Each footrest of a stool sits on the end of a bent arm. The arm needs a support close to the footrest, down to the stool's base.

- Below: the flat top of a level box bar, 10 mm wide. This is the datum.
- Above: the arm, a level 12 mm rod with its axis 239.5 mm over the datum, crossing directly above the foot of the support. It is still in a sideways bend there, of 55 mm radius on its axis.
- Load: 1,000 N may land on the footrest's outer bar, 75 mm beyond the support. That gives about 1,500 N down here, and an estimated 55 N·m of bending shared into the support.
- Both ends are welded in a jig; the arm's height varies by a few tenths of a millimetre.
- Indoors, exposed to shoes, powder coated.
- Quantity: 4,000 a year.

Bending decides the diameter, not the weight. In 14 mm rod, 55,000 / 269 gives 204 MPa, and 1,500 N over 154 mm² adds 10. S235 yields at 235, so the reserve is small and belongs in the load test. In 12 mm rod the bending alone would be 55,000 / 170 = 324 MPa.

I saw the rod to 236 mm, with a square foot. The top gets a saddle 2.5 mm deep, whose floor is at 233.5 mm, exactly the underside of the arm. The saddle is cut at 12.7 mm diameter, so the 12 mm arm drops in without binding on its edges, and its sides locate the arm while it is tacked. One saw cut and one notch in a jig finish the part.

The part in OpenSCAD (millimetres):

```openscad
// Post.

$fn = 96;

FOOT_H = 6;
FOOT_NUT_H = 8;
RING_D = 22;
RING_Z = FOOT_H + FOOT_NUT_H + RING_D / 2;
BASE_SPOKE_H = 20;
BASE_TOP = RING_Z + BASE_SPOKE_H / 2;
RIM_OD = 476;
RIM_GAP = 1.5;  // the arm starts at the centre of a wheel, whose rim stands so far above the box bar
HUB_Z = BASE_TOP + RIM_GAP + RIM_OD / 2;
CRANK_D = 12;
POST_D = 14;
SADDLE_D = 12.7;  // the post's seat for the crank
SADDLE_DEPTH = 2.5;
POST_L = HUB_Z - CRANK_D / 2 + SADDLE_DEPTH - BASE_TOP;

module saddle() {
    translate([0, 0, POST_L - SADDLE_DEPTH + SADDLE_D / 2])
        rotate([0, 90, 0])
            cylinder(d = SADDLE_D, h = 2 * POST_D, center = true);
}

module post() {
    difference() {
        cylinder(d = POST_D, h = POST_L);
        saddle();
    }
}

post();
```
